- Closes the open end of a small air cylinder, keeps fingers and dirt out, and shows the stem's position.
- Datum: the cylinder's end face, with depths measured away from it.
- Cylinder: 48 mm square, corners of radius 5.
- Two M2×6 cap screws at (20.4, −13.4) and (−20.4, 13.4) must enter it by 4.4 mm; heads are 3.8 mm across.
- Stem end: 5 mm across, on the axis, at a depth of 3.5 mm with the valve shut and 12.5 mm with it open. It must be visible from outside.
- A hexagon on the stem, 11 mm across flats, comes down to 3.5 mm.
- The piston pushes out 14 cm³ of air per stroke, which must escape.
- No pressure load; indoor use, up to 80 °C.
- Make 5,000 a year.

With no load but its screws, this is a thin shell. At 5,000 a year a simple two-plate mould pays, and PA6-GF30 keeps its shape at 80 °C.

The cover is 13 mm deep, so the open stem stops 0.5 mm inside the outer face. It shows through a 6 mm hole and cannot be knocked. The 0.5 mm gap round the 5 mm stem also lets the piston's air out.

Walls are 1.6 mm, with 1° draft inside and out, so the shell leaves the mould along its depth without slides. The screw bosses are cored from outside as 4.2 mm wells, which keeps their walls near 1 mm. Each well ends 1.6 mm from the rim: the head clamps a short floor against the cylinder, and the M2×6 screw enters by 4.4 mm. The outer foot is rounded 0.6 mm and the inner corners 0.4 mm.

The model, in CadQuery:

```python
"""Cover. Its outer face is at z = 0 and its rim, on the cylinder's end face, at z = 13: a depth in the brief is 13 - z."""

import math
import cadquery as cq


def tan(degrees):
    return math.tan(math.radians(degrees))


SIDE = 48
CORNER_R = 5
COVER_H = 13
COVER_SCREWS = [(20.4, -13.4), (-20.4, 13.4)]
WALL, DRAFT, FOOT_R = 1.6, 1, 0.6
WELL_D, BOSS_D, WINDOW_D = 4.2, 6.3, 6  # screw wells; hole for the indicator and for breathing
CLEARANCE = {2: 2.4, 2.5: 2.9, 3: 3.4, 4: 4.5}


def rounded_square(side, radius):
    return cq.Sketch().rect(side, side).vertices().fillet(radius)


def screw_cones(diameter, height):
    cone = cq.Solid.makeCone(diameter / 2 + height * tan(DRAFT), diameter / 2, height)
    return cq.Workplane("XY").pushPoints(COVER_SCREWS).eachpoint(lambda loc: cone.moved(loc))


def cover_outside():
    return (
        cq.Workplane("XY", origin=(0, 0, COVER_H))
        .placeSketch(rounded_square(SIDE, CORNER_R))
        .extrude(-COVER_H, taper=DRAFT)
        .edges("<Z")
        .fillet(FOOT_R)
        .cut(screw_cones(WELL_D, COVER_H - WALL))
    )


hollow = (
    cq.Workplane("XY", origin=(0, 0, COVER_H))
    .placeSketch(rounded_square(SIDE - 2 * WALL, CORNER_R - WALL))
    .extrude(WALL - COVER_H, taper=DRAFT)
    .cut(screw_cones(BOSS_D, COVER_H))
    .edges()
    .filter(lambda edge: edge.Center().z < COVER_H - WALL)
    .fillet(WALL / 4)
)
cover = (
    cover_outside()
    .cut(hollow)
    .pushPoints([(0, 0)])
    .hole(WINDOW_D)
    .pushPoints(COVER_SCREWS)
    .hole(CLEARANCE[2])
)

result = cover
```
